The front of a robot's lid has no hinge. It should click into the body from above, hold there, and come out again when the lid's rear is tipped up by about 13°. The same part holds up the front of the filter canister.

From the lid's boss face (z = 0) and its screw (y = 0, to the rear):
- One 2.9 screw from below, head 5.5 across.
- Slot in the body: x ±8.4, y -5 to 8.6. The edge to hook under is the front one, underside at z = -11.6.
- Canister rim: front edge at y = 5.4, underside at z = -7.8, rising 7° to the rear; 6 N.
- Below turn two brush rollers, 62 across, axis at y = -12.6, z = -46.8, with a gap of 12 between them at the middle.
- The lid may be set down 5 mm off centre.
- Pull on the hook 10 N. Spa water; 20,000 a year.

One side view does everything, so I draw it straight across, 16 wide, and mould it sideways: hook and ledge then need no slides, only the screw's hole does. Acetal, because the hook has to spring each time the filter is emptied.

The front leg is a tongue 1.6 thick. Its hook stands 1.8 under the slot's edge, about 12 below the root, so clicking in strains it by 1.5 × 1.6 × 1.8/12.2² = 2.9 per cent. The hook's top slopes, so it cams out when the lid tips.

Seen from the front, the tongue narrows from full width to 7 at its tip. That lets it find the slot from 5 aside, and it dips between the two rollers without touching bristles.

The rear leg ends in a ledge that reaches 2.7 under the canister's rim, at the rim's slope. Between the legs are 6.6 for the screw's head.

The part in FreeCAD (millimetres):

```python
"""Lower latch. Its axes run as in the brief, but the screw stands at y = -138 and the lid's boss face at z = 46."""

import math
import FreeCAD as App
import Part
from FreeCAD import Vector

SIDES = (1, -1)

CLEAR_D = 3.3
NOSE_SCREW = (0, -138)
NOSE_BOSS_W = 46
HOOK = [(-142.8, 33.65), (-144.8, 31.85), (-144.8, 31.3), (-142.5, 27.5), (-141.2, 27.5)]  # it clicks in from above, and cams out as the lid tips
LEDGE = [(-134.6, 36), (-129.9, 36.4), (-129.9, 38.4), (-132.9, 38.05)]  # under the canister's rim
LOWER_LATCH = [*HOOK, (-141.2, NOSE_BOSS_W - 2.2, 0.4), (-134.6, NOSE_BOSS_W - 2.2, 0.4), *LEDGE, (-132.9, NOSE_BOSS_W), (-142.8, NOSE_BOSS_W)]
HOOK_FRONT = [(3.2, 27), (8.4, 35), (8.4, 50), (-8.4, 50), (-8.4, 35), (-3.2, 27)]  # in (x, z): the tongue finds its slot from 5 aside


def outline(corners, x, inset=0.0):
    """A wire of lines and arcs through the (y, z, radius) corners, counterclockwise, moved inward by inset."""
    points = [Vector(x, c[0], c[1]) for c in corners]
    inward = [Vector(1, 0, 0).cross(b - a).normalize() for a, b in zip(points, points[1:] + points[:1])]
    bends = []
    for k, p in enumerate(points):
        n1, n2 = inward[k - 1], inward[k]
        radius = 0
        if len(corners[k]) > 2:
            radius = math.copysign(corners[k][2], n1.cross(n2).x) - inset  # negative in a hollow corner
        middle = n1 + n2
        centre = p + middle * ((inset + radius) / (1 + n1.dot(n2)))
        bends.append([centre - n * radius for n in (n1, middle * (1 / middle.Length), n2)])
    edges = []
    for k, bend in enumerate(bends):
        if len(corners[k]) > 2:
            edges.append(Part.Arc(*bend).toShape())
        edges.append(Part.LineSegment(bend[2], bends[(k + 1) % len(bends)][0]).toShape())
    return Part.Wire(edges)


def prism(corners, x, draft, inset=0.0):
    """The outline at the middle, drawn to x with draft."""
    tip = inset + abs(x) * math.tan(math.radians(draft))
    return Part.makeLoft([outline(corners, 0, inset), outline(corners, x, tip)], True, True)


def make_lower_latch():
    right, left = [prism(LOWER_LATCH, side * 8, 0.55, -0.04) for side in SIDES]
    clip = right.fuse(left)

    front = [Vector(x, -170, z) for x, z in HOOK_FRONT]
    front_view = Part.Face(Part.makePolygon(front + front[:1]))
    clip = clip.common(front_view.extrude(Vector(0, 170, 0)))

    return clip.cut(Part.makeCylinder(CLEAR_D / 2, 40, Vector(*NOSE_SCREW, 40)))


result = make_lower_latch()
Part.show(result)
```
